When a robot's base overruns its travel, a sliding steel block is driven along an arc groove. Design the cushion that brings it to rest. There is one on each side of the block, so 400 a year.

All radii are from the turning axis. The groove is 8 mm wide on a 65 mm radius and 19 mm deep, and open at the top, where a hub turns 1 mm above its rim. It ends in a half round whose centre lies 105° from the groove's middle. At rest the block's end face is 23° from the middle, and it should sit there without rattling.

The worst blow is estimated at 19 J. The block can move 18 mm before it strikes metal. The cushion must stay in place when the block moves away from it. Expect room temperature, some grease and an occasional spilled drink.

Stopping 19 J in 18 mm with an evenly rising force means a peak of 2 × 19 / 0.018 = 2.1 kN. A steel spring for that would hardly fit a groove 8 mm wide, so the cushion is a solid curved strip of polyurethane, 60 Shore D.

It fills the arc from block to groove end, about 97 mm, so 18 mm of stroke is under a fifth of its length. The section is 7 × 16 mm, or 112 mm². Squeezed to 79 mm it swells to 112 × 97 / 79 = 138 mm², which still fits the groove's 152 mm². The force itself remains to be tested.

A round head of 8.4 mm diameter is pressed into the 8 mm groove end and holds the strip there. 6.5 mm radii blend head into strip. The free end is 0.4 mm overlong, which takes up the rattle.

The outline is flat, so it is milled from plate and needs no mould. One shape serves both sides when turned over.

The part in CadQuery (millimetres):

```python
"""Stop buffer. A curved strip with room to swell, and a head that is pressed into the groove's end."""

import math
import cadquery as cq

CORNER = 6.5  # blends between head and strip
GROOVE_R = 65
GROOVE_W = 8
GROOVE_SPAN = 210
SHOE_SPAN = 46
BUFFER_SIZE, BUFFER_PRELOAD = (7, 16), 0.4


def circle(d, count, start=0.0, centre=(0, 0)):
    turns = [math.radians(start + 360 * k / count) for k in range(count)]
    return [(centre[0] + d / 2 * math.cos(a), centre[1] + d / 2 * math.sin(a)) for a in turns]


def arc_strip(r, width, start, end, height):
    """Its ends are radial."""
    inner, outer = (
        [circle(d, 1, angle)[0] for angle in (start, (start + end) / 2, end)]
        for d in (2 * r - width, 2 * r + width)
    )
    return (
        cq.Workplane("XY")
        .moveTo(*inner[0])
        .lineTo(*outer[0])
        .threePointArc(outer[1], outer[2])
        .lineTo(*inner[2])
        .threePointArc(inner[1], inner[0])
        .close()
        .extrude(height / 2, both=True)
    )


(width, height), end = BUFFER_SIZE, 90 + GROOVE_SPAN / 2
start = 90 + SHOE_SPAN / 2 - math.degrees(BUFFER_PRELOAD / GROOVE_R)
head = circle(2 * GROOVE_R, 1, end)[0]

head_disc = (
    cq.Workplane("XY")
    .transformed(rotate=(0, 0, end))
    .center(GROOVE_R, 0)
    .circle((GROOVE_W + BUFFER_PRELOAD) / 2)
    .extrude(height / 2, both=True)
)

result = (
    arc_strip(GROOVE_R, width, start, end, height)
    .union(head_disc)
    .edges("|Z")
    .filter(lambda corner: 0 < corner.Center().y - head[1] < GROOVE_W)
    .fillet(CORNER)
)
```
